One gear, used three times in each of a toy's two drives, makes up most of a 100 to 1 reduction: 600,000 a year.

- Shafts: fixed steel pin and turning steel axle, both 1.5 mm in diameter and 6.75 mm apart. The gear turns freely on either.
- The three sit on pin, axle and pin in turn, each 1.45 mm further along, and drive one another. The two on the pin have 2.9 mm from one start to the next.
- Input: motor pinion with 10 teeth, module 0.3, 20°, profile shift +0.4, at 6.6 mm centres.
- Output: gear with 34 teeth, shift −0.4, 1.35 mm wide, at 6.75 mm centres.
- Housing: 5.6 mm radius round each shaft.
- Load: 4.3 N at the output teeth when stalled; about 5,600 rpm at the motor's end under rated load.
- Greased, quiet, no adjustment.

Using one gear in all three places means one mould and no mix-ups at the bench. It has a wheel of 34 teeth and a pinion of 11, which fits both centre distances at module 0.3. The wheel is 10.6 mm across and clears the housing by 0.3 mm.

A standard 11-tooth pinion would be undercut; the limit calls for a shift of about 0.35, so it gets +0.4. The wheel gets −0.4, which keeps the centres standard. Under the pinion's teeth 0.6 mm of wall remains round the 1.6 mm bore.

The gear is 2.8 mm long and leaves 0.1 mm of play between two on the pin. The pinion is 1.7 mm wide and the wheel 1.1 mm, so each wheel keeps nearly its whole width on the pinion that drives it when the gears float.

Acetal runs on steel with little friction, and on itself with grease. Teeth and bore form in one mould half, and stay concentric.

The part in CadQuery (millimetres):

```python
"""Compound gear."""

import math
import cadquery as cq

STEEL_PLAY = 0.1
MODULE = 0.3
PINION_TEETH = 11
GEAR_TEETH = 34
SHIFT = 0.4
BACKLASH = 0.05
GEAR_FACE = 1.1
PINION_FACE = 1.7
GEAR_LENGTH = GEAR_FACE + PINION_FACE
PIN_D = 1.5


def bore(d, zs, lead=0.15):
    """A bore along z, with a lead-in at its mouth, the first z."""
    way = math.copysign(lead, zs[1] - zs[0])
    return (
        cq.Workplane("XZ")
        .polyline([(0, zs[0]), (d / 2 + lead, zs[0]), (d / 2, zs[0] + way), (d / 2, zs[1]), (0, zs[1])])
        .close()
        .revolve(360, (0, 0), (0, 1))
    )


def teeth(count, shift, z):
    """Involute spur teeth of 20 degrees. A pinion has a tooth toward y, a wheel a gap."""
    pitch, pressure = MODULE * count / 2, math.radians(20)
    base, root, tip = pitch * math.cos(pressure), pitch + MODULE * (shift - 1.25), pitch + MODULE * (shift + (0.95 if shift > 0 else 1))
    involute = lambda r: math.tan(math.acos(base / r)) - math.acos(base / r)
    thick = MODULE * (math.pi / 2 + 2 * shift * math.tan(pressure)) - BACKLASH / 2
    half = lambda r: thick / (2 * pitch) + involute(pitch) - involute(max(r, base))
    point = lambda r, angle: (r * math.cos(angle), r * math.sin(angle))
    step, flank = 2 * math.pi / count, (base + tip) / 2
    first = math.pi / 2 + step * (0 if shift > 0 else 0.5)
    outline = cq.Workplane("XY", origin=(0, 0, z)).moveTo(*point(root, first - half(root)))
    for k in range(count):
        middle = first + step * k
        outline = (
            outline.lineTo(*point(base, middle - half(base)))
            .threePointArc(point(flank, middle - half(flank)), point(tip, middle - half(tip)))
            .lineTo(*point(tip, middle + half(tip)))
            .threePointArc(point(flank, middle + half(flank)), point(base, middle + half(base)))
            .lineTo(*point(root, middle + half(root)))
        )
        if k < count - 1:
            outline = outline.lineTo(*point(root, middle + step - half(root)))
    return outline.close()


pinion = teeth(PINION_TEETH, SHIFT, 0).extrude(PINION_FACE)
wheel = teeth(GEAR_TEETH, -SHIFT, PINION_FACE).extrude(GEAR_FACE)

result = pinion.union(wheel).cut(bore(PIN_D + STEEL_PLAY, (0, GEAR_LENGTH)))
```
